We need the top board of a chest whose surface serves for changing a baby. A removable frame fences it. Positions are from the chest's middle (x) and the sides' front edge (y).

- It rests on two sides, 740 mm apart inside and 22 mm thick. Their cams take headed bolts at x ±377.5, y 45 and 430; 8 mm dowels stand at x ±381, y 77 and 398.
- The frame's end pieces pass its ends with inner faces at x ±400. Spring pins, 10 mm thick and bevelled below, stand 5 mm out of them at y 23 and 463, 11 mm above our underside. They latch in bought sockets, 12.7 x 20 mm.
- The frame's rails stand on it, outer faces at y -7 and 493. The wall is at 493.
- A drawer front lies 3 mm below and must stay free under a 150 N child.
- Without the frame, the upper face is plain. Wiped daily. 5,000 a year.

Sag decides the thickness. In 22 mm MDF, 150 N at mid-span gives 150 x 740³ / (48 x 3,000 x 443,700) = 0.95 mm, against a 3 mm gap. In 15 mm board it would be 3.0 mm and the drawer would jam.

The board is 797 x 500 mm. That leaves 1.5 mm at each end for the frame to drop past, so the pins still reach 3.5 mm into their sockets. The socket holes are 13 mm across, with 0.3 mm of play for glue, and leave 4.5 mm of board above and below.

Bolt and dowel holes enter from below and stop 11.5 and 12 mm deep, so nothing shows on top. The panel is routed, its edges are rounded by 1 mm, where the pins' bevels ride over, and it is lacquered all round against damp.

The model, in OpenSCAD:

```openscad
// Top.

$fn = 96;

THICK = 22;
BOARD = 15;
EDGE_R = 1;
CORNER_R = 1.5;
INNER = 740;
SIDE_D = 475;
TOP_W = 797;
TOP_D = 500;
TOP_LIP = 7;  // overhang at the front
TOP_BOLT_IN = 45;
PIN_CC = 440;
SOCKET_D = 12.7;
SOCKET_L = 20;
GRID = 32;
BOLT_HOLE = 5;
BOLT_THREAD = 11;
DOWEL_D = 8;
DOWEL_IN = 11;
SPARE = 0.5;
BORE_PLAY = 0.3;  // round a fitting, with room for lacquer or glue
HANDS = [-1, 1];
EPS = 0.01;

TOP_Y = TOP_D / 2 - TOP_LIP;  // from the front of the sides to the middle of the top
SOCKETS = [for (s = HANDS) [s * PIN_CC / 2, THICK / 2]];
TOP_JOINTS = [
    for (h = HANDS, y = [TOP_BOLT_IN, SIDE_D - TOP_BOLT_IN])
        [h * (INNER + BOARD) / 2, y - TOP_Y]
];
TOP_DOWELS = [
    for (h = HANDS, y = [TOP_BOLT_IN + GRID, SIDE_D - TOP_BOLT_IN - GRID])
        [h * (INNER + THICK) / 2, y - TOP_Y]
];

module holes(spots, d, depth) {
    for (spot = spots)
        translate([spot.x, spot.y, -EPS])
            cylinder(d = d, h = depth + EPS);
}

// Upright round post with the edges of both faces rounded.
module corner() {
    rotate_extrude()
        intersection() {
            hull()
                for (z = [EDGE_R, THICK - EDGE_R])
                    translate([CORNER_R - EDGE_R, z])
                        circle(r = EDGE_R);
            square([CORNER_R, THICK]);
        }
}

module board() {
    hull()
        for (x = HANDS, y = HANDS)
            translate([x * (TOP_W / 2 - CORNER_R), y * (TOP_D / 2 - CORNER_R), 0])
                corner();
}

module top() {
    difference() {
        board();
        holes(TOP_JOINTS, BOLT_HOLE, BOLT_THREAD + SPARE);
        holes(TOP_DOWELS, DOWEL_D, DOWEL_IN + 2 * SPARE);
        for (hand = HANDS)
            translate([hand * TOP_W / 2, 0, 0])
                rotate([90, 0, -hand * 90])
                    holes(SOCKETS, SOCKET_D + BORE_PLAY, SOCKET_L);
    }
}

top();
```
